- Hangs a small motor under a 14 mm plate, in line with a reducer that sits on top.
- Datum: the plate's underside, on the common axis. The plate has a 48 mm bore there and four M3 threads on a 58 mm circle.
- Eight M3 cap heads, Ø5.5, stand on the same face on a 74 mm circle.
- The reducer's Ø6 shaft ends 11 mm below the datum.
- Motor: Ø32, 16 mm pilot, four M3 threads 5 mm deep on a 26 mm circle, Ø6 shaft 12 mm long.
- Between the shafts goes a coupling of Ø15 x 22 with 7 mm hubs, each held by an M3 set screw from the side. It accepts 0.15 mm of offset. The reducer's hub is tightened last, with everything in place.
- Load: 0.3 kg and 0.2 Nm. Indoors.
- Two a year.

Alignment matters most here, because the coupling forgives only 0.15 mm. I turn the housing from 6061 and cut the 47.96 mm spigot and the 16.02 mm motor pilot in one chucking, so they share an axis.

The shafts set the length. At 32 mm their ends stand 9 mm apart, and the 22 mm coupling grips both.

The neighbouring screw heads set the diameter. They leave a circle of 68.5 mm, so the body is 68 mm.

Inside, a 42 mm room gives a key access to the motor's screws, which pass through a 4 mm floor. M3 x 8 screws then reach 4 mm into the motor. The 13 mm wall holds four long M3 screws, their heads sunk 3.5 mm.

An 11 mm hole in the side, centred 13 mm below the plate, reaches the reducer hub's set screw. The motor's hub is tightened on the bench.

The part in build123d (millimetres):

```python
"""Motor housing."""

import math
from typing import NamedTuple
from build123d import *

LEAD_IN = 0.5
SLIP = 0.04  # a pilot is this much under its seat
PITCH = {2: 0.4, 2.5: 0.45, 3: 0.5, 4: 0.7, 5: 0.8, 6: 1, 8: 1.25, 12: 1}
CLEAR = {2: 2.4, 2.5: 2.9, 3: 3.4, 4: 4.5, 5: 5.5, 6: 6.6, 8: 9}
CAP_HEAD = {2: 3.8, 2.5: 4.5, 3: 5.5, 4: 7, 5: 8.5, 6: 10, 8: 13}
SUNK_HEAD = 2.24  # ISO 10642, times the thread
UP = (0, 0, 1)
DOWN = (0, 0, -1)
EAST = (1, 0, 0)


class Drive(NamedTuple):
    """A strain-wave unit of the input shaft type on one face of a wall, and a motor in its housing on the other."""

    d: float  # the unit's flange
    flange: float
    barrel_d: float
    length: float
    pilot: float
    circle: float
    bolts: int
    out_d: float
    out_top: float
    out_circle: float
    out_bolts: int
    out_bore: float
    input_l: float
    housing_d: float
    housing_l: float
    housing_room: float
    housing_circle: float
    housing_bolts: list


MAIN = Drive(
    d=84, flange=10, barrel_d=64, length=28, pilot=48, circle=74, bolts=8,
    out_d=54, out_top=33.5, out_circle=46, out_bolts=12, out_bore=34, input_l=25,
    housing_d=68, housing_l=32, housing_room=42, housing_circle=58, housing_bolts=[20, 110, 200, 290],
)
MOTOR_PILOT = 16
MOTOR_CIRCLE = 26
MOTOR_BOLTS = (65, 155, 245, 335)
ACCESS_D, ACCESS_AT = 11, 19  # the hole's height counts from the motor's face
DRIVE_SCREW = 3
HOUSING_SUNK = 3.5
SPIGOT_L = 3
HOUSING_FLOOR = 4


def polar(r, angle):
    return r * math.cos(math.radians(angle)), r * math.sin(math.radians(angle))


def ring(circle, angles, z=0):
    return [(*polar(circle / 2, a), z) for a in angles]


def facing(point, way, x_dir=None):
    """The place whose z axis points along way."""
    return Plane(origin=point, z_dir=way, x_dir=x_dir).location


def outline(points, plane=Plane.XY, r=0):
    with BuildSketch(plane) as sketch:
        with BuildLine():
            Polyline(*points, close=True)
        make_face()
        if r:
            fillet(sketch.vertices(), r)
    return sketch.sketch


def spin(profile, mode=Mode.ADD):
    """Revolves a profile of (radius, z) about z."""
    revolve(outline(profile, Plane.XZ), Axis.Z, mode=mode)


class Holes(NamedTuple):
    """kind: drill, tap, counterbore, countersink (d is the screw's thread), bore, seat (a bore with a lead-in) or lead-in (at a seat's other end). way points out of the metal."""

    kind: str
    d: float
    depth: float
    points: list
    way: tuple = UP
    through: bool = True
    fine: float = 0  # a tap's pitch, if it is not the coarse one

    def pitch(self):
        return self.fine or PITCH[self.d]

    def mirrored(self, axis):
        flip = lambda p: tuple(-v if k == axis else v for k, v in enumerate(p))
        return self._replace(points=[flip(p) for p in self.points], way=flip(self.way))

    def places(self, down=0):
        return [facing(p, self.way) * Pos(0, 0, -down) for p in self.points]

    def drilled(self):
        """How deep the drill's full diameter goes."""
        return self.depth + (3 * self.pitch() if self.kind == "tap" and not self.through else 0)

    def profile(self):
        r, deep = self.d / 2, -self.depth
        if self.kind in ("seat", "lead-in"):
            return [(0, 0), (r + LEAD_IN, 0), (r, -LEAD_IN), (r, deep), (0, deep)]
        if self.kind == "countersink":
            mouth, shank = SUNK_HEAD * r, CLEAR[self.d] / 2
            return [(0, 0), (mouth, 0), (shank, shank - mouth), (shank, deep), (0, deep)]
        if self.kind == "tap" and not self.through:
            core = r - self.pitch() / 2
            return [(0, 0), (r, 0), (r, deep), (core, deep), (core, -self.drilled()), (0, -self.drilled() - 0.6 * core)]
        return [(0, 0), (r, 0), (r, deep), (0, deep)]


def cut_holes(*sets):
    for holes in sets:
        cutter = Solid.revolve(Face(Wire.make_polygon([(r, 0, z) for r, z in holes.profile()])), 360, Axis.Z)
        with Locations(*holes.places()):
            add(cutter, mode=Mode.SUBTRACT)


def stepped(outside, inside=(), c=LEAD_IN):
    """A turned profile from its outer and inner steps, each (diameter, from z, to z) going up. Every outer corner is chamfered."""
    wall = lambda steps: [(d / 2, z) for d, z0, z1 in steps for z in (z0, z1)]
    bore = wall(inside)[::-1] if inside else [(0, outside[-1][2]), (0, outside[0][1])]
    corners, profile = wall(outside) + bore, []
    for a, b, e in zip(corners[-1:] + corners[:-1], corners, corners[1:] + corners[:1]):
        convex = (b[0] - a[0]) * (e[1] - b[1]) - (b[1] - a[1]) * (e[0] - b[0]) > 0
        if c and convex and b[0] > 0 and min(math.dist(a, b), math.dist(b, e)) > 2.2 * c:
            profile += [tuple(round(v + (w - v) * c / math.dist(b, p), 4) for v, w in zip(b, p)) for p in (a, e)]
        else:
            profile.append(b)
    return profile


def housing_profile(drive):
    """z = 0 is the face that lies on the wall."""
    floor = HOUSING_FLOOR - drive.housing_l
    return stepped([(drive.housing_d, -drive.housing_l, 0), (drive.pilot - SLIP, 0, SPIGOT_L)], [(MOTOR_PILOT + 0.02, -drive.housing_l, floor), (drive.housing_room, floor, SPIGOT_L)])


def housing_holes(drive):
    bolts = ring(drive.housing_circle, drive.housing_bolts, -drive.housing_l)
    access = (drive.housing_d / 2, 0, ACCESS_AT - drive.housing_l)
    return [
        Holes("drill", CLEAR[DRIVE_SCREW], drive.housing_l, bolts, DOWN),
        Holes("drill", CLEAR[DRIVE_SCREW], HOUSING_FLOOR, ring(MOTOR_CIRCLE, MOTOR_BOLTS, -drive.housing_l), DOWN),
        Holes("counterbore", CAP_HEAD[DRIVE_SCREW] + 0.5, HOUSING_SUNK, bolts, DOWN, False),
        Holes("drill", ACCESS_D, (drive.housing_d - drive.housing_room) / 2 + 2, [access], EAST),
    ]


drive = MAIN

with BuildPart() as housing:
    spin(housing_profile(drive))
    cut_holes(*housing_holes(drive))

result = housing.part
```
